Requirements for the support under each end of a fuse lid in a warehouse robot's roof. Datum: the floor midway between the drive wheels; x forward, y sideways from the middle.

- The roof is 3 mm plastic; its flat underside is z = 343. The support hangs from it under 0.2 of adhesive, and its top carries the lid at z = 342.8.
- The opening's end edge slants from x = -222, y = 62 to x = -256, y = 80. The lid ends up to 1 mm inside it.
- A fuse is pulled up through the opening at one end. It reaches y = 63.6 between x = -250.5 and -241.5.
- A rubber seal is stuck to the roof ahead of x = -220.5. The roof ends at x = -275.5.
- Someone may press on the lid's end with 50 N.
- One shape should serve both ends. 200 a year, dry indoor use.

The lid is to rest one film of adhesive below the roof's underside. A flat strip bonded there does it without any step: its top is the bond face outside the opening and the seat inside. It is laser-cut from 3 mm ABS, which bonds well to a plastic roof.

The strip follows the slanted edge. It reaches 7 mm, measured along y, into the opening, under the lid's end. Further in, it would meet the fuse: at x = -241.5 its edge lies at y = 65.3, and the fuse ends at 63.6.

Outside the edge it has 16 mm for the adhesive. In front it stops at x = -222, just short of the seal. Behind, it runs on for 14 mm past the opening to x = -270, and so gains bond area where the roof is free.

A push of 50 N on the 7 mm overhang bends it with about 6 MPa.

Being flat, it is simply turned over for the other end.

CAD program (build123d, mm):

```python
"""Lid ledge. Bonded under the top cover at each end of the lid's opening; the lid rests on it.

x and y are the robot's; z = 0 is the middle of the strip's thickness, 341.3 above the floor.
"""

from build123d import *

SKIN = 3  # wall of all covers
TRIM_R = 3  # radius of all the strip's corners
LID = [(-222, 62), (-256, 80)]
LID_LEDGE = (7, 16, 14)


def outline(points, radius=0, corners=None):
    """A polygon; `corners` are the numbers of the points that are rounded, all if left out."""
    with BuildSketch() as sketch:
        with BuildLine():
            Polyline(*points, close=True)
        make_face()
        if radius:
            chosen = [Vector(*points[k]) for k in corners or range(len(points))]
            fillet([v for v in sketch.vertices() if any((Vector(v) - p).length < 0.01 for p in chosen)], radius)
    return sketch.sketch if sketch.sketch.face().normal_at().Z > 0 else Sketch([-sketch.sketch.face()])


((x0, y0), (x1, y1)), (inside, outside, rear) = LID, LID_LEDGE
with BuildPart() as part:
    with BuildSketch():
        add(outline([(x0, y0 - inside), (x0, y0 + outside), (x1, y1 + outside), (x1 - rear, y1 + outside), (x1 - rear, y1 - inside), (x1, y1 - inside)], TRIM_R))
    extrude(amount=SKIN / 2, both=True)

result = part.part
```
